This ring dresses the outer face of a robot's drive wheel and hides the hollow in its iron core. The core's face is a flat ring from 158 to 184 mm diameter, which can be drilled and tapped 12 mm deep; a polyurethane tread begins at 184 mm, flat for another 4 mm of radius. A separate round cap, 123 mm across, sits in the middle, from 3 to 6 mm outside the core's face, and must lift out with the ring in place. Nothing may stand more than 16 mm out from that face. The wheel turns at 120 rpm and gets scuffed by pallets and shoes. Make 400 a year.

Scuffs would take the paint off a steel ring and let it rust. Acetal is coloured right through, and turning it from tube wastes little of the middle.

The outside is 188 mm, so the ring laps the joint between core and tread by 2 mm and stays on the tread's flat. The bore is 124 mm, which leaves the cap 0.5 mm all round. The thickness of 10 mm keeps within the 16 mm and stands 4 mm proud of the cap, so the ring takes the knocks.

Six M4 countersunk screws sit on a 172 mm circle, close to the middle of the core's flat. Their heads sink 2.5 mm and leave 7.5 mm of plastic under them. The outer edge has a 2 mm chamfer. The bore has a 4 mm one, which leaves a straight bore exactly as deep as the cap's front.

CAD program (build123d, mm):

```python
"""Wheel cover."""

import math
from build123d import *

UP = (0, 0, 1)
HANGING = (Align.CENTER, Align.CENTER, Align.MAX)
CLEAR = {3: 3.4, 4: 4.5, 5: 5.5, 6: 6.6, 8: 9, 10: 11, 12: 13.5}
SUNK_HEAD = 2.24  # ISO 10642, times the thread
RING_D, RING_BORE, RING_T = 188, 124, 10
RING_PCD = 172


def at(x, y, z, way=UP, across=None):
    """A place whose z points along way."""
    return Location(Plane((x, y, z), x_dir=across, z_dir=way))


def polar(radius, angle):
    return radius * math.cos(math.radians(angle)), radius * math.sin(math.radians(angle))


def bolt_circle(pcd, count, start=0):
    return [polar(pcd / 2, start + 360 * k / count) for k in range(count)]


def level(points, z, way=UP, frame=Location()):
    """Places at one height, in a frame."""
    return [frame * at(x, y, z, way) for x, y in points]


def holes(d, depth, places):
    with Locations(*places):
        Cylinder(d / 2, depth, align=HANGING, mode=Mode.SUBTRACT)


def countersunk(d, depth, places):
    head = SUNK_HEAD * d
    holes(CLEAR[d], depth, places)
    with Locations(*places):
        Cone(0, head / 2, head / 2, align=HANGING, mode=Mode.SUBTRACT)


def turned(profile):
    """Revolves (radius, z) points about z."""
    with BuildSketch(Plane.XZ) as section:
        Polygon(*profile, align=None)
    revolve(section.sketch, Axis.Z)


RING_HOLES = bolt_circle(RING_PCD, 6, 30)


def wheel_cover_profile():
    """Outside and inside, each from the face that shows."""
    outside, inside = RING_D / 2, RING_BORE / 2
    return [(outside - 2, RING_T), (outside, RING_T - 2), (outside, 0)], [(inside + 4, RING_T), (inside, RING_T - 4), (inside, 0)]


outside, inside = wheel_cover_profile()
with BuildPart() as ring:
    turned(outside[::-1] + inside)
    countersunk(4, RING_T, level(RING_HOLES, RING_T))

result = ring.part
```
